A driverless truck's bumper comes off for service, and this part holds its front end. The datum is the apex of the skirt's inner face on the centre line.
- The skirt is a 10 mm steel band, curved to 983 mm radius inside. The part is fixed to it for good.
- The bumper plate, 10 mm thick, lies directly below, with its top level with the skirt's lower edge. It has two 11 mm holes, 14 mm behind the apex and 70 mm either side of centre.
- M10 x 20 screws come up from below; nobody can reach a nut on top.
- The truck can push the bumper against an obstacle with 2.9 kN.
- The steered wheel sweeps to 50 mm behind the apex, and scanners look across from 55 mm above the skirt's lower edge. Keep out of both.
- Yearly need: 300.

With no access from above, the threads must be in the part itself. It is a flat piece of 12 mm S355, laser-cut, then tapped M10 in a jig. The 20 mm screws pass 10 mm of bumper plate and find 10 mm of thread.

The front edge follows the skirt's 983 mm radius, so it fits closely along its whole 180 mm for welding. The ends stand 20 mm outside the screw centres, and the straight rear edge 15 mm behind them. That makes the lug 29 mm deep at the middle, 21 mm short of the wheel's sweep, and it lies far below the scanners' view.

If the front screws took the whole push, each would see 1.45 kN in shear, which is little for an M10. The lug is coated with the chassis after welding.

CAD program (CadQuery, mm):

```python
"""Nose lug. Takes the bumper's front screws

x runs to the truck's rear; the apex of the skirt's inner face lies at x = -471, y = 0.
The lug's underside, level with the skirt's lower edge, lies on z = 0."""

import math

import cadquery as cq

PLATE = 12
MEDIUM = 10
SHELL_FRONT = -488
FRONT_R = 1000
SKIRT_INSET = 7
SKIRT_T = MEDIUM
NOSE_SCREWS = [(-457, -70), (-457, 70)]
LUG_HALF = 90

# The skirt's bowed inner face
apex = SHELL_FRONT + SKIRT_INSET + SKIRT_T
inner_r = FRONT_R - SKIRT_INSET - SKIRT_T
side = apex + inner_r - math.sqrt(inner_r**2 - LUG_HALF**2)
rear = NOSE_SCREWS[0][0] + 15

result = (
    cq.Workplane("XY")
    .moveTo(rear, -LUG_HALF)
    .lineTo(rear, LUG_HALF)
    .lineTo(side, LUG_HALF)
    .threePointArc((apex, 0), (side, -LUG_HALF))
    .close()
    .pushPoints(NOSE_SCREWS)
    .circle(10 / 2)
    .extrude(PLATE)
)
```
